- Keeps hands and dust from two stacked gears in a robot's lift.
- Datum: the base plate's top, on the gears' axis.
- Gears: tip radius 140 mm, at heights 32 to 47 and 156 to 171. The nut above them, of radius 80, ends at 174.
- Upper pinion: tip radius 30 at (117, 117), its screw's head up to 178.
- Lower pinion: tip radius 30 at (117, -117), its teeth at heights 31 to 49.
- A 120 mm screw rises through the middle. A hub above comes down to 183.
- Two motor units stand on pillars where x and |y| both exceed 75 mm, from height 52 (+y side) and 54 (-y side) up to 150. They are fitted first; the guard comes down over them.
- An M12 sensor enters from the +x side at height 70.
- M6 threads in the base at (-125, ±100) and (156, ±56).
- M10 screw heads on the base at (-115, ±125), (88, ±125) and (135, ±125), 16 mm wide and 10 high.
- 1,000 a year; no load but a hand's push.

A bell that drops over everything suits a one-piece moulding in 2 mm ABS. It is 181 mm high: its roof clears the pinion's screw by 1 mm and the hub by 2 mm.

The wall follows the upper gear and its pinion. It starts 5 mm from their tips, and 1 degree of draft brings that to just under 2 mm at the upper gear. Two notches, open at the rim, pass the motor units. Their sides lean 3 degrees, so the tool opens along one axis without slides. The lower gear stays open at the notches, and the motor units don't screen it: they begin at heights 52 and 54, above its teeth. Each notch leaves a gap about 90 mm wide and 50 mm high, through which a hand reaches the gear and, on the -y side, its mesh with the lower pinion. A guard that comes down over the units can't close that gap, so the base's designer is asked for a separate screen under each motor unit, of 1 mm steel 50 mm high, fixed to the base before the guard goes on. A push of 50 N at the top edge bends a flat strip of it, 90 mm wide, by 1.3 mm; polycarbonate as thick would fold onto the gear. It runs from one side of the notch to the other, and ends at 70 mm in x and |y| to clear the notch's leaning sides. On the +y side it keeps 5 mm from the gear's tips, is cut out over the screw head at (88, 125), and goes on before the motor unit. On the -y side it is folded round the pinion, at least 8 mm from its tips, and passes outside the screw head at (88, -125). There it is in two pieces, because the motor unit slides in from +x: the piece along the pillars goes on before the unit, and the piece that closes the +x side after it, screwed to the base's edge at x = 160, where a driver reaches it from +x. Above the screens up to 17 mm stays open beside the motor units, enough for a finger. The motor units' designer is asked for plastic pads glued to the units' flanks, out to 76 mm in x and |y|, which bring that under 7 mm. Each pad covers only the stretch from 100 to 140 mm along its flank, clear of a screw head that turns with the lower gear at a radius of 113 mm. Screens and pads are pieces of their own, so the model below doesn't show them. Without them the guard doesn't keep hands out, and the robot must not run.

The plastic enters through a disc gate in the roof, which is routed out to leave the 128 mm eye for the screw. The 16 mm sensor hole faces sideways, so it is drilled afterwards. Four feet with 7 mm holes take the M6 screws.

CAD program (CadQuery, mm):

```python
"""Gear guard. A bell that stands on the lift base round both gears, and keeps hands and dust from them; it is notched for the two reducers."""

import math
import cadquery as cq

FLOOR_Z = 25
FLOOR_T = 6
RIB = 20
FLOOR_TOP = FLOOR_Z + FLOOR_T
RIB_TOP = FLOOR_TOP + RIB
SKIM = 1
BASE_Z = RIB_TOP - SKIM
BASE_T = 15
BASE_TOP = BASE_Z + BASE_T
FLAG_Z = 135
MODULE = 2.5
GEAR_TEETH = 110
PINION_TEETH = 22
CENTRES = MODULE * (GEAR_TEETH + PINION_TEETH) / 2
MOTOR_ANGLE = 45
MOTOR_XY = CENTRES * math.cos(math.radians(MOTOR_ANGLE))
GUARD_H = 181
GUARD_T = 2
GUARD_SHOULDER = 12
GUARD_ROOM = 5
GUARD_DRAFT = 1
GUARD_EYE = 128
GUARD_NOTCH, GUARD_NOTCH_H, GUARD_NOTCH_BEVEL, GUARD_NOTCH_LEAN, GUARD_FOOT_W, GUARD_SENSOR_HOLE = 66.5, 155, 6, 3, 20, 16


def cos(degrees):
    return math.cos(math.radians(degrees))


def sin(degrees):
    return math.sin(math.radians(degrees))


def polar(radius, degrees, centre=(0, 0)):
    return (centre[0] + radius * cos(degrees), centre[1] + radius * sin(degrees))


CLEAR = {3: 3.4, 4: 4.5, 5: 5.5, 6: 6.6, 8: 9, 10: 11}

GUARD_SPOTS = [(x, s * y) for x, y in ((-125, 100), (156, 56)) for s in (1, -1)]


def guard_outline(room, z=0):
    """Round the nut's gear and its pinion, so far from their tips."""
    gear = MODULE * (GEAR_TEETH + 2) / 2 + room
    pinion = MODULE * (PINION_TEETH + 2) / 2 + room
    hollow = 20 - room
    motor = (MOTOR_XY, MOTOR_XY)

    # the hollows' centres, seen from the gear and from the pinion
    g, p = gear + hollow, pinion + hollow
    a = math.degrees(math.acos((g**2 + CENTRES**2 - p**2) / (2 * g * CENTRES)))
    b = math.degrees(math.acos((p**2 + CENTRES**2 - g**2) / (2 * p * CENTRES)))

    def hollow_middle(s):
        return polar(hollow, MOTOR_ANGLE - s * (90 - (a - b) / 2), polar(g, MOTOR_ANGLE + s * a))

    return (
        cq.Workplane("XY", origin=(0, 0, z))
        .moveTo(*polar(gear, MOTOR_ANGLE + a))
        .threePointArc(polar(gear, MOTOR_ANGLE + 180), polar(gear, MOTOR_ANGLE - a))
        .threePointArc(hollow_middle(-1), polar(pinion, MOTOR_ANGLE + 180 + b, motor))
        .threePointArc(polar(pinion, MOTOR_ANGLE, motor), polar(pinion, MOTOR_ANGLE + 180 - b, motor))
        .threePointArc(hollow_middle(1), polar(gear, MOTOR_ANGLE + a))
        .close()
    )


def guard_body(inset):
    room = GUARD_ROOM + GUARD_T - inset
    height = GUARD_H - inset
    foot = guard_outline(room).val()
    top = guard_outline(room - height * math.tan(math.radians(GUARD_DRAFT)), height).val()
    body = cq.Workplane(obj=cq.Solid.makeLoft([foot, top], True))
    return body.faces(">Z").edges().fillet(GUARD_SHOULDER - inset)


def guard_flange():
    """The rim with its four feet."""
    room = GUARD_ROOM + GUARD_T + 1.5
    flange = guard_outline(room).extrude(GUARD_T)
    for x, y in GUARD_SPOTS:
        foot = (
            cq.Workplane("XY")
            .center(0.9 * x, 0.9 * y)
            .slot2D(0.2 * math.hypot(x, y) + GUARD_FOOT_W, GUARD_FOOT_W, math.degrees(math.atan2(y, x)))
            .extrude(GUARD_T)
        )
        flange = flange.union(foot)
    rim = MODULE * (GEAR_TEETH + 2) / 2 + room

    def at_foot(edge):
        c = edge.Center()
        return abs(math.hypot(c.x, c.y) - rim) < 0.1 and min(math.dist((c.x, c.y), spot) for spot in GUARD_SPOTS) < 24

    return flange.edges("|Z").filter(at_foot).fillet(6)


GUARD_SENSOR_SEAT = (MODULE * (GEAR_TEETH + 2) / 2 + GUARD_ROOM + GUARD_T, 0, FLAG_Z - BASE_TOP)


def guard_notches():
    """Open at the rim, to pass the motor units; below the units they need screens, fixed to the base."""
    return (
        cq.Workplane("XY")
        .pushPoints([(GUARD_NOTCH + MOTOR_XY / 2, s * (GUARD_NOTCH + MOTOR_XY / 2)) for s in (1, -1)])
        .rect(MOTOR_XY, MOTOR_XY)
        .extrude(GUARD_NOTCH_H, taper=GUARD_NOTCH_LEAN)
        .faces(">Z")
        .edges()
        .chamfer(GUARD_NOTCH_BEVEL)
    )


def guard_moulding():
    moulding = guard_flange().union(guard_body(0))
    # the corner between the flange's top and the bell
    corner = moulding.faces("|Z").faces(">Z[1]").val().innerWires()[0].Edges()
    moulding = moulding.newObject(corner).chamfer(GUARD_T / 2)
    holes = cq.Workplane("XY").pushPoints(GUARD_SPOTS).circle((CLEAR[6] + 0.4) / 2).extrude(GUARD_T)
    return moulding.cut(guard_body(GUARD_T)).cut(guard_notches()).cut(holes)


eye = cq.Workplane("XY", origin=(0, 0, GUARD_H)).circle(GUARD_EYE / 2).extrude(-GUARD_T)
sensor_hole = cq.Workplane("YZ", origin=GUARD_SENSOR_SEAT).circle(GUARD_SENSOR_HOLE / 2).extrude(-GUARD_ROOM)

result = guard_moulding().cut(eye).cut(sensor_hole)
```
